- Takes torque from a splined shaft and passes it to a bevel pinion in a detachable robot wrist.
- Datum: the end where the splined shaft enters; all positions run inward from it.
- Input: involute spline, module 0.8, 18 teeth, 20° pressure angle. The shaft reaches 18 mm in, must slide, and may move 2 mm deeper.
- Bearing 20 × 27 × 4 mm at 0 to 4 mm; its outer ring floats.
- Bearing 12 × 24 × 17.5 mm at 137.5 to 155 mm; it holds the part lengthwise.
- Ground spacer 12 × 15 × 1 mm at 155 to 156 mm; it passes the pinion's thrust to the bearing, and is picked to set the backlash.
- Pinion with a 12 mm bore at 156 to 171 mm, with a 4 × 4 × 14 mm key centred at 163.5 mm. It is bored 0.012 mm under size and pressed on; that grip alone carries the torque.
- A turning tube surrounds it: 27 mm bore to 33 mm, then 22 mm to 137.5 mm.
- 24 Nm peak, 3,000 rpm, 230 N thrust.
- 600 per year.

The pinion's 12 mm bore sets the weakest section. At 24 Nm a plain 12 mm shaft sees 71 MPa. Even a 9.5 mm round, all that is surely left under the keyseat, sees 143 MPa. The pinion's tooth force, 1,200 N at a radius of 20 mm, acts 12.5 mm beyond the start of the keyseat and bends that round with 178 MPa. Together they come to 305 MPa. I choose alloy steel 42CrMo4, quenched and tempered, which yields at 750 MPa in this size.

The part is turned from bright bar, 171 mm long. A 22 mm collar gives the first bearing its shoulder and leaves metal round the spline. From 30 mm on the body is 20 mm, so it clears the 22 mm tube by 1 mm all round. A 15 mm step locates the second bearing.

The input bore is blind, 21 mm deep, so a broach cannot be pulled through, and the 5 mm beyond the teeth are too short to push one past them. The tooth spaces are slotted one by one with a form tool instead, and a 4 mm wide groove at the end of the teeth lets the tool run out and takes its chips. The same depth leaves the shaft its 2 mm of travel.

CAD program (CadQuery, mm):

```python
"""Spin sleeve. The brief's datum, the end where the splined shaft enters, lies at z = 735; the part runs from there toward +z."""

import math
import cadquery as cq

ARM_LENGTH = 1200
LEAD = 0.3  # chamfer on turned edges
STUB_GRIP = 0.011
PINION_KEY = (4, 4, 2.5, 14)  # w, h, depth, length


def polar(r, angle):
    return r * math.cos(math.radians(angle)), r * math.sin(math.radians(angle))


B5901 = (12, 24, 17.5)  # needles and a row of balls, which holds both ways: 7.6 kN, over 50,000 hours under the pinion at rated torque and speed
B6704 = (20, 27, 4)
FLOAT = 2  # the splined shaft may move that much deeper
CROSS_X = -276  # with ARM_LENGTH it gives the apex of the bevel pinion
BEVEL_NOSE = 18  # measured from the apex
SMALL_KEY = 25.5
PINION_BORE = 12
APEX = ARM_LENGTH + CROSS_X
SPLINE_M = 0.8
SPLINE_LEAD = 1
CHIP_ROOM = 4
TEETH, MOUTH, END = 18, 735, 753  # the sleeve begins at the mouth, and the shaft ends inside it
SPLINE_TIP = SPLINE_M * (TEETH + 2)
SPLINE_BORE = SPLINE_M * (TEETH - 1)


def spline_flanks():
    """Foot, a point between and tip of each flank of the room for a shaft's teeth, anticlockwise."""
    pitch, flanks = SPLINE_M * TEETH / 2, []
    base, thick = pitch * math.cos(math.radians(20)), math.pi * SPLINE_M / 2
    radii = [pitch + k * SPLINE_M for k in (-0.55, 0.3, 1.2)]
    halves = [math.degrees(thick / 2 / pitch + involute(base, pitch) - involute(base, r)) for r in radii]
    for k in range(TEETH):
        flanks += [[polar(r, 360 * k / TEETH + side * half) for r, half in zip(radii, halves)][::-side] for side in (-1, 1)]
    return flanks


def involute(base, radius):
    angle = math.acos(min(base / radius, 1))
    return math.tan(angle) - angle


SPIN_D = 20
COLLAR_D = 22
SHOULDER_D = 15
TILT_SLEEVE_END = APEX - 34
SPIN_COLLAR_END = 765
STUB_BEARING_X = TILT_SLEEVE_END - B5901[2]
NOSE_END = APEX - BEVEL_NOSE
BORE_END = END + FLOAT + 1

bearing_r = (B6704[0] + STUB_GRIP) / 2
collar_start = MOUTH + B6704[2]
collar_r = COLLAR_D / 2
spin_r = SPIN_D / 2
shoulder_r = SHOULDER_D / 2
stub_r = (PINION_BORE + STUB_GRIP) / 2
bore_r = SPLINE_BORE / 2

# The half section (r, z), anticlockwise
profile = [
    (bore_r + SPLINE_LEAD, MOUTH),
    (bearing_r - LEAD, MOUTH),
    (bearing_r, MOUTH + LEAD),
    (bearing_r, collar_start),
    (collar_r - LEAD, collar_start),
    (collar_r, collar_start + LEAD),
    (collar_r, SPIN_COLLAR_END - LEAD),
    (collar_r - LEAD, SPIN_COLLAR_END),
    (spin_r, SPIN_COLLAR_END),
    (spin_r, STUB_BEARING_X - 4 - LEAD),
    (spin_r - LEAD, STUB_BEARING_X - 4),
    (shoulder_r, STUB_BEARING_X - 4),
    (shoulder_r, STUB_BEARING_X - LEAD),
    (shoulder_r - LEAD, STUB_BEARING_X),
    (stub_r, STUB_BEARING_X),
    (stub_r, NOSE_END - LEAD),
    (stub_r - LEAD, NOSE_END),
    (0, NOSE_END),
    (0, BORE_END),
    (bore_r, BORE_END),
    (bore_r, MOUTH + SPLINE_LEAD),
]
piece = cq.Workplane("XZ").polyline(profile).close().revolve(360, (0, 0, 0), (0, 1, 0))

# Chip groove at the end of the spline
chip_groove = (
    cq.Workplane("XY", origin=(0, 0, END + FLOAT - CHIP_ROOM))
    .circle((SPLINE_TIP + 1) / 2)
    .extrude(CHIP_ROOM)
)
piece = piece.cut(chip_groove)

# Keyseat of the pinion
w, h, depth, length = PINION_KEY
keyseat = (
    cq.Workplane("YZ", origin=(PINION_BORE / 2 - depth, 0, APEX - SMALL_KEY))
    .slot2D(length, w, 90)
    .extrude(h)
)
piece = piece.cut(keyseat)

# Spline
flanks = spline_flanks()
spline = cq.Workplane("XY", origin=(0, 0, MOUTH)).moveTo(*flanks[0][0]).threePointArc(*flanks[0][1:])
for foot, middle, tip in flanks[1:]:
    spline = spline.lineTo(*foot).threePointArc(middle, tip)
spline = spline.close().extrude(END - MOUTH)

result = piece.cut(spline)
```
